We need the top of a sheet-metal control box that keeps dust and splashes off switchgear. Datum: middle of its rear top edge, with y toward the door.

- **Box:** 387 mm wide, 170 mm deep. The side walls turn 20 mm inward at the front, then forward as rims at x = ±172.75. Your part spans between them.
- **Seal:** the door's gasket presses on one continuous rim, ending at y = 184. Your stretch runs 20.75 mm below the top.
- **Hinge:** a 5 mm upright rod at x = -190, y = 181.5 carries the door. It can push your part sideways with 350 N.
- **Door stay:** an 80 mm wide lug is welded under your rim and pulls with up to 700 N.

60 boxes a year.

At this volume a laser-cut and bent blank does the whole job. It is 1.5 mm DC01, which bends tightly and welds well.

The front edge turns down 20 mm as a lip, then forward as the rim that meets the gasket. The rim is 343.6 mm wide and fits between those of the side walls, so the seal line is closed once the seams are welded. The folded lip and rim also stiffen the edge on which the stay's lug pulls. Reliefs at the ends of the bends are filled by the same welds.

The hinge lug is part of the flat sheet, so nothing has to be aligned and welded on. It is 11 mm wide round a 5.3 mm hole and widens to about 14 mm at its root. With 350 N sideways on an 11.5 mm lever, the root sees about 85 MPa.

The model, in CadQuery:

```python
"""Box roof, drawn upside down: z points down from its top face, and x to the right as you face the door."""

import cadquery as cq

PLATE_T = 6                                         # plate between the box's back and the beam that carries it
BEAM_OUTER_Y = 820
SHEET_T = 1.5
DOOR_W = 395
DOOR_Y = -1015
BOX_W = 387
BOX_DEPTH = 170
BOX_LIP = 20
BOX_Y = -BEAM_OUTER_Y - PLATE_T
GASKET_T = 5
GASKET_SQUEEZE = 1.5
RIM_Z = BOX_Y - DOOR_Y - SHEET_T - GASKET_T + GASKET_SQUEEZE
RIM_X = (BOX_W - SHEET_T) / 2 - BOX_LIP
HINGE_IN = 7.5
HINGE_HOLE = 5.3
HINGE_LUG_R = 5.5
HINGE_X, HINGE_Z = HINGE_IN - DOOR_W / 2, BOX_Y - DOOR_Y - HINGE_IN

LID_FLAT, LID_LIP_W, LID_RIM_W = BOX_DEPTH - 2 * SHEET_T, 2 * RIM_X + 3 * SHEET_T - 0.4, 2 * RIM_X - SHEET_T - 0.4


def lid_plate(hinge_x):
    """The flat part of the roof or floor with its hinge lug; y runs from the back to the door."""
    way = 1 if hinge_x > 0 else -1
    neck = (
        cq.Workplane("XY")
        .polyline([
            (way * BOX_W / 2, LID_FLAT),
            (hinge_x + way * HINGE_LUG_R, HINGE_Z),
            (hinge_x - way * HINGE_LUG_R, HINGE_Z),
            (hinge_x - way * 2 * HINGE_LUG_R, LID_FLAT),
        ])
        .close()
        .extrude(SHEET_T)
    )
    reliefs = (
        cq.Workplane("XY")
        .box(LID_LIP_W + 2 * SHEET_T, BOX_DEPTH - LID_FLAT, SHEET_T, centered=(True, False, False))
        .translate((0, LID_FLAT, 0))
    )
    lug = cq.Workplane("XY").center(hinge_x, HINGE_Z).circle(HINGE_LUG_R).extrude(SHEET_T)
    hole = cq.Workplane("XY").center(hinge_x, HINGE_Z).circle(HINGE_HOLE / 2).extrude(SHEET_T)
    return (
        cq.Workplane("XY")
        .box(BOX_W, BOX_DEPTH, SHEET_T, centered=(True, False, False))
        .cut(reliefs)                               # bend reliefs; the seam welds fill them
        .union(neck)
        .union(lug)
        .cut(hole)
    )


BEND_R = 2 * SHEET_T                                # outside radius; the inside one is SHEET_T
LIP_TOP = BOX_LIP - SHEET_T

# flat sheet bent up into the lip
lip = (
    cq.Workplane("YZ")
    .moveTo(0, 0)
    .lineTo(BOX_DEPTH - BEND_R, 0)
    .tangentArcPoint((BOX_DEPTH, BEND_R), relative=False)
    .lineTo(BOX_DEPTH, LIP_TOP)
    .lineTo(BOX_DEPTH - SHEET_T, LIP_TOP)
    .lineTo(BOX_DEPTH - SHEET_T, BEND_R)
    .tangentArcPoint((BOX_DEPTH - BEND_R, SHEET_T), relative=False)
    .lineTo(0, SHEET_T)
    .close()
    .extrude(LID_LIP_W / 2, both=True)
)

# rim bent forward from the top of the lip
rim = (
    cq.Workplane("YZ")
    .moveTo(BOX_DEPTH, LIP_TOP)
    .radiusArc((BOX_DEPTH + SHEET_T, BOX_LIP), SHEET_T)
    .lineTo(RIM_Z, BOX_LIP)
    .lineTo(RIM_Z, BOX_LIP + SHEET_T)
    .lineTo(BOX_DEPTH + SHEET_T, BOX_LIP + SHEET_T)
    .tangentArcPoint((BOX_DEPTH - SHEET_T, LIP_TOP), relative=False)
    .close()
    .extrude(LID_RIM_W / 2, both=True)
)

result = lid_plate(HINGE_X).union(lip).union(rim)
```
